Design the axle of a hip joint that swings fore and aft under load; 40 a year.

Datum is the joint's middle. A steel eye, 21 mm wide with a 15.02 mm bore, sits there. On each side is a needle bearing's inner ring with a 15 mm bore, reaching from 10.5 to 24.5 mm out. A bronze cap with a central hole for an M6 countersunk screw closes each end. The caps must clamp rings and eye together into one stack.

In a laden step the joint takes 1.6 kN down and a side moment of 250 N m, shared by the two bearings, whose middles are 35 mm apart. A stop pin 26 mm from the axis also keeps the load from tipping backward with 290 N m; its reaction presses the axle, through both bearings alike, with another 9.5 kN forward and 5.9 kN down. The axle has to slide out by hand tools when the leg is removed. It works outdoors.

The worse bearing takes 250 / 0.035 + 800 + 5900 / 2 = 10.9 kN down and 9.5 / 2 = 4.75 kN forward, together 11.9 kN. That force acts 7 mm outside the eye's face, so the pin bends with 83 N m. At 15 mm, with a 5 mm bore, it has 327 mm³ of section modulus and sees 254 MPa. Toughened 42CrMo4 carries that easily, and takes a ground finish.

I grind it to 14.99 mm, which slides through rings and eye without rattling. Outdoors it would rust and seize in so close a fit, so I have the pin's outside coated with water-resistant grease before it goes in. Its threads are kept clean and dry, because thread locker holds the cap screws in them. The length is 48.6 mm, 0.4 shorter than the stack. The end caps therefore seat on the inner rings and never on the pin, and their screws really clamp.

The 5 mm hole runs right through because it is the tap drill for M6. One drilling serves the threads at both ends, each 10 mm deep. The ends have 0.5 mm chamfers to find the bores.

CAD program (CadQuery, mm):

```python
"""Hip pin."""

import cadquery as cq

LEAD = 0.5                                    # lead-in chamfer
BLOCK_W = 48
HIP_BEARING = (15, 28, 13, 20)                # NA4902-2RS: bore, outside, width of the outer ring, race
RING_PROUD, PIN_PLAY = 0.5, 0.01              # an inner ring stands out of its outer ring at each end, and slides on its pin
HIP_END = BLOCK_W / 2 + RING_PROUD
TAP_DRILL = {3: 2.5, 4: 3.3, 5: 4.2, 6: 5, 8: 6.8, 10: 8.5, 12: 10.2}


def joint_pin(d, length, m, depth):
    """A hollow pin, tapped at both ends."""
    return (
        cq.Workplane("XY")
        .cylinder(length, d / 2)
        .edges("%CIRCLE").chamfer(LEAD)
        .faces(">Z").workplane().hole(TAP_DRILL[m])
        .faces(">Z").workplane().hole(m, depth)
        .faces("<Z").workplane().hole(m, depth)
    )


# Coat its outside with water-resistant grease at assembly; keep its threads clean and dry for the thread locker
HIP_PIN = (HIP_BEARING[0] - PIN_PLAY, 2 * HIP_END - 0.4, 6, 10)

result = joint_pin(*HIP_PIN)
```
